- Holds a window in the side of a crewed hull at 20.1 MPa outside pressure, and replaces the shell that the opening removes.
- Datum: the window's outer face, with z outward.
- Window: acrylic, a 90° cone, 338 mm across outside, 140 inside and 100 thick. It creeps inward under load and must stay supported.
- Gasket: 318/356 mm, 8 thick, lying on the window's rim. PVHO-1 asks for at least 1.5 mm of squeeze.
- Flat clamp ring: 406 mm outside, six M8 screws on a 380 mm circle.
- Hull: cylinder of 450 HB steel, outside radius 1,050, wall 32, its crown at z −49. It can be bored to suit.
- Frame webs leave 554 mm, centred on the window.
- Seawater outside. Four a year.

Opening the shell takes away hoop section, and the seat has to give it back. A disc 440 mm across removes 440 × 32 = 14,080 mm². At 130 mm thick, its own section after machining is about 28,000 mm², twice that. It stands roughly centred on the shell's wall, which limits bending at the weld, and leaves 57 mm to each frame web.

I mill it from the same 450 HB steel as the hull; four don't justify a pattern. Plate this thick may be softer in the middle, so its strength must be checked before cutting. The weld needs preheat.

The 90° cone runs 6 mm past the window's inner face, so the acrylic stays supported as it sinks. Below it the bore is 128 mm.

A recess 356 mm across and 6 deep holds the gasket. The clamp ring comes down metal to metal and squeezes it by 2 mm. Six blind M8 threads open to the sea, outside the gasket, and don't break into the cone or the cabin.

The part in CadQuery (millimetres):

```python
"""Side seat. z points outward; the window's outer face, the brief's datum, lies at z = -56."""

import math
import cadquery as cq

PITCH = {3: 0.5, 4: 0.7, 5: 0.8, 6: 1, 8: 1.25, 10: 1.5, 12: 1.75, 16: 2, 20: 2.5, 22: 1.5, 24: 3, 25: 1.5, 55: 2}
SIDE_SEAT_R = 220
SIDE_SEAT_T = 130
WINDOW_INNER_R, WINDOW_T, WINDOW_Z = 70, 100, -56  # a 90 degree acrylic cone
WINDOW_R = WINDOW_INNER_R + WINDOW_T
CONE_OVERRUN = 6  # the seat's cone runs on past the window, which sinks into it under pressure
SEAT_BORE_R, CONE_END = WINDOW_INNER_R - CONE_OVERRUN, WINDOW_Z - WINDOW_T - CONE_OVERRUN
WINDOW_BOLT_R = 190
WINDOW_BOLTS = 6
WINDOW_GASKET_GAP = 6
WINDOW_GASKET_R = 178
RING_Z = WINDOW_Z + WINDOW_GASKET_GAP


def tan(degrees):
    return math.tan(math.radians(degrees))


def turned(profile):
    """Revolves a profile of (radius, z) about z."""
    return cq.Workplane("XZ").polyline(profile).close().revolve(360, (0, 0, 0), (0, 1, 0))


def tapped(size, depth):
    """A blind tapped hole down from z = 0, with the tap drill's deeper hole."""
    core, floor = (size - PITCH[size]) / 2, depth + 3 * PITCH[size]
    return turned([(0, 0), (size / 2, 0), (size / 2, -depth), (core, -depth), (core, -floor), (0, -floor - core / tan(59))])


def make_side_seat():
    foot = RING_Z - SIDE_SEAT_T
    seat = turned([(SIDE_SEAT_R, RING_Z), (SIDE_SEAT_R, foot), (SEAT_BORE_R, foot), (SEAT_BORE_R, CONE_END), (WINDOW_R, WINDOW_Z), (WINDOW_GASKET_R, WINDOW_Z), (WINDOW_GASKET_R, RING_Z)])
    hole = tapped(8, 17).val()
    return (
        seat.copyWorkplane(cq.Workplane("XY", origin=(0, 0, RING_Z)))
        .polarArray(WINDOW_BOLT_R, 0, 360, WINDOW_BOLTS)
        .eachpoint(lambda loc: hole.moved(loc), combine="cut")
    )


result = make_side_seat()
```
